The forearm of a lifting suit is a round tube, and the grip swings freely at its front end. This part closes the tube and forms the fixed half of that hinge. Distances are from the hinge pin, rearward.

- Tube: 34 mm outside, seat bored to 30 mm and 38 mm deep, end at 26. Screw holes for M5 in its underside at 36 and 52.
- Hinge: upright 10 mm pin in two flanged bushes, 12 mm outside and 9 long, flanges 1 mm thick. The grip's fork is 24.2 mm wide inside.
- The grip has a flat face across, 16.5 mm ahead of the pin. Swing must end against it at 30 degrees each way.
- Load: 18 kg, hung 130 mm ahead of the pin and 82 mm to one side.

The part is half round and half flat, so it is milled from 6061 rather than turned.

The knuckle is 22 mm thick; with two 1 mm flanges it runs in the fork with 0.2 mm to spare. A 12 mm bore takes both bushes. The vertical load bends it most when the grip is swung 30 degrees and brings the load 130 × 0.87 + 82 × 0.5 = 154 mm ahead of the pin: 177 N × 0.154 m = 27 N m. Beside the bore 16 × 22 mm remain, so the stress is only 21 MPa.

Its front is a flat nose, 28 mm wide and 11 mm ahead of the pin. Turned by 30 degrees, its corner reaches 14 × 0.5 + 11 × 0.87 = 16.5 mm, which is where the grip's face stands. The stop needs no extra piece.

Behind it a 38 mm collar meets the tube's end, and a 29.9 mm plug goes 36 mm in. The plug is bored 13 mm for weight and threaded M5 for both screws.

The part in FreeCAD (millimetres):

```python
"""Wrist end. The origin is the middle of the hinge; z points rearward and y down. BACK is named for the hanging arm, and is the underside here."""

import FreeCAD as App
import Part
from FreeCAD import Vector

LEAD_IN = 0.4
SLIP = 0.1
BACK = Vector(0, 1, 0)
SMALL_BUSH = (10, 12, 9, 18, 1)
KNUCKLE = 22
NOSE = 11  # from a pin to the flat that ends its travel
TUBE = 34
PLUG = 36
PLUG_SCREWS = (10, 26)
WRIST_COLLAR = (20, 26)
TUBE_SEAT = 30
WRIST_NOSE = 14


def drill(part, d, depth, places, way):
    """Holes that start at places and run against way."""
    for p in places:
        part = part.cut(Part.makeCylinder(d / 2, depth, p, way * -1))
    return part


def countersink(part, d, across, places, way):
    for p in places:
        part = part.cut(Part.makeCone(across / 2, d / 2, (across - d) / 2, p, way * -1))
    return part


def bore(part, d, depth, places, way):
    """A fitted hole with a lead-in."""
    part = drill(part, d, depth, places, way)
    return countersink(part, d, d + 2 * LEAD_IN, places, way)


def through_bore(part, d, length, place, way):
    part = bore(part, d, length, [place], way)
    return countersink(part, d, d + 2 * LEAD_IN, [place - way * length], way * -1)


def plug_screws(end, way, radius):
    """Two screws on the underside of the forearm tube, counted from one end of it."""
    return [Vector(0, radius, end + way * s) for s in PLUG_SCREWS]


def tube_plug(part, end, way):
    radius = (TUBE_SEAT - SLIP) / 2
    axis = Vector(0, 0, way)
    plug = Part.makeCylinder(radius, PLUG, Vector(0, 0, end), axis)
    part = part.fuse(plug).removeSplitter()
    part = drill(part, 13, PLUG, [Vector(0, 0, end + way * PLUG)], axis)
    return drill(part, 5, radius - 4, plug_screws(end, way, radius), BACK)


end = Part.makeBox(2 * WRIST_NOSE, KNUCKLE, NOSE + WRIST_COLLAR[0],
                   Vector(-WRIST_NOSE, -KNUCKLE / 2, -NOSE))
collar = Part.makeCylinder(TUBE / 2 + 2, WRIST_COLLAR[1] - WRIST_COLLAR[0],
                           Vector(0, 0, WRIST_COLLAR[0]))
end = end.fuse(collar).removeSplitter()
end = tube_plug(end, WRIST_COLLAR[1], 1)
end = through_bore(end, SMALL_BUSH[1], KNUCKLE, Vector(0, KNUCKLE / 2, 0), BACK)

result = end.removeSplitter()
Part.show(result)
```
